The front of a feeder's channel-shaped frame needs a cover that keeps fingers and dropped ICs out of the drive. The channel is 52 mm wide inside. Taking the axis of the front table screw as datum and measuring rearward along the channel's floor, two M4 threads lie at 24.5 mm, 15 mm either side of the centre. The table screw stands on a spacer 12 mm across, which must stay free. The drive begins about 58 mm behind the datum, and the shaking deck passes 57.6 mm above the floor. The cover carries no load beyond a touch. The room is dry, and 1,000 are needed a year.

A cover with two floor screws and no real load is an L from sheet: 5052-H32, 3.04 mm thick, laser-cut and bent once. This alloy takes the 4 mm inside radius without cracking.

The upright face stands 7.5 mm behind the table screw's axis, so it clears the spacer by 1.5 mm. It is 49 mm high, which leaves 8.6 mm under the deck. The width of 50.5 gives 0.75 mm of play at each channel wall, so the plate drops in from above.

The foot runs 26 mm rearward and stops well short of the drive. Its two 4.5 mm holes lie 17 mm from the front face. The M4 heads, 7 mm across, then sit on flat metal, 6 mm clear of the bend.

CAD program (OpenSCAD, mm):

```openscad
// Front plate. x runs rearward from its front face, which stands 7.5 mm behind the front table screw's axis; z = 0 is the channel's floor.

$fn = 96;

SHEET = 3.04;
M4_CLEAR = 4.5;
END_W = 50.5;
END_H = 49;
FOOT_L = 26;
BEND_R = 4;
FOOT_ROW = 17;
FOOT_SCREWS = [for (y = [-15, 15]) [FOOT_ROW, y]];

eps = 0.01;

// Points on an arc about c, from angle a0 to a1
function arc(c, r, a0, a1, n = $fn / 4) =
    [for (i = [0 : n]) let (a = a0 + (a1 - a0) * i / n) c + r * [cos(a), sin(a)]];

module side() {
    bend = [SHEET + BEND_R, SHEET + BEND_R];
    polygon(concat(
        arc(bend, BEND_R + SHEET, 180, 270),
        [[FOOT_L, 0], [FOOT_L, SHEET]],
        arc(bend, BEND_R, 270, 180),
        [[SHEET, END_H], [0, END_H]]
    ));
}

module plate() {
    difference() {
        rotate([90, 0, 0])
            linear_extrude(height = END_W, center = true)
                side();
        for (p = FOOT_SCREWS)
            translate([p[0], p[1], -eps])
                cylinder(h = SHEET + 2 * eps, d = M4_CLEAR);
    }
}

plate();
```
